- Long member on the right of a rehabilitation trainer's floor frame; it carries half the sliding seat.
- Datum: x rearward from the main pivot, y right of the machine's middle, z above the floor.
- Below: floor pan, top face at z = 29, welded.
- Above: an 18 mm wide guide bar from x = 195 to 835, centred on y = 62, underside at z = 69, welded. Eleven M4 screws on y = 63, from x = 205 at 60 mm pitch, come through it and end 1.3 mm below z = 69.
- Front: a removable plate ends at x=108. Inboard: a sill, x=110–200, welded at y=50. Rear: the actuator's anchor plate lies under x = 1100 to 1172.
- A 20 mm wheel axle crosses at x = 1040, z = 50, and reaches out to y = 182.
- Inboard, a cable chain reaches y=43.
- Load: 810 N between a foot at x = 300 and the wheel.
- Dry indoor use; 200 a year.

Pan and guide bar leave exactly 40 mm of height, which is a stock size of square tube. I use 40 × 40 × 2 in S355, sawn to 1025 mm, from x = 110 to 1135. It spans y = 50 to 90, so the guide bar stands within its width, its inner wall meets the sill and the cable chain keeps 7 mm.

With 810 N in the middle of the 740 mm between foot and wheel, the moment is 150 N m. The tube's section modulus is about 3470 mm³, which gives about 43 MPa. Strength is ample; the closed section also resists twist from a guide that sits 7 mm off its centre.

Eleven 6.6 mm holes in the top wall give the ends of the M4 guide screws room. The wheel axle goes through 20 mm holes in both side walls. It can be welded at each, so the tube takes the wheel's moment as a couple across its 40 mm width.

The model, in CadQuery:

```python
"""Right rail. x is the brief's; y and z start from the tube's axis, which lies at the brief's y = 70, z = 49."""

import cadquery as cq

RIGHT = 1
CLEAR = {3: 3.4, 4: 4.5, 5: 5.5, 6: 6.6, 8: 9, 10: 11, 12: 13}
PAN_Z, PAN_T = 26.5, 2.5
FLOOR = PAN_Z + PAN_T
PLATE_Y, PLATE_T = 44, 6
PLATE_OUT = PLATE_Y + PLATE_T
RAIL, RAIL_WALL, RAIL_X = 40, 2, (110, 1135)
RAIL_Y = PLATE_OUT + RAIL / 2
WHEEL_X = 1040
WHEEL_D = 100
GUIDE_X = 195
GUIDE_Y = 63
GUIDE_PITCH = 60

GUIDE_SCREWS = [GUIDE_X + 10 + GUIDE_PITCH * k for k in range(11)]


def rounded_bar(size, radius):
    """A square bar with round corners, as long as the rail."""
    return (
        cq.Workplane("YZ", origin=(RAIL_X[0], 0, 0))
        .rect(size, size)
        .extrude(RAIL_X[1] - RAIL_X[0])
        .edges("|X")
        .fillet(radius)
    )


side = RIGHT

rail = rounded_bar(RAIL, 4).cut(rounded_bar(RAIL - 2 * RAIL_WALL, 2))

rail = (
    rail.copyWorkplane(cq.Workplane("XY", origin=(0, 0, RAIL / 2)))
    .pushPoints([(x, side * (GUIDE_Y - RAIL_Y)) for x in GUIDE_SCREWS])
    .hole(CLEAR[6], 4)
)

rail = (
    rail.copyWorkplane(cq.Workplane("XZ", origin=(0, -RAIL / 2, 0)))
    .pushPoints([(WHEEL_X, WHEEL_D / 2 - FLOOR - RAIL / 2)])
    .hole(20, RAIL)
)

result = rail
```
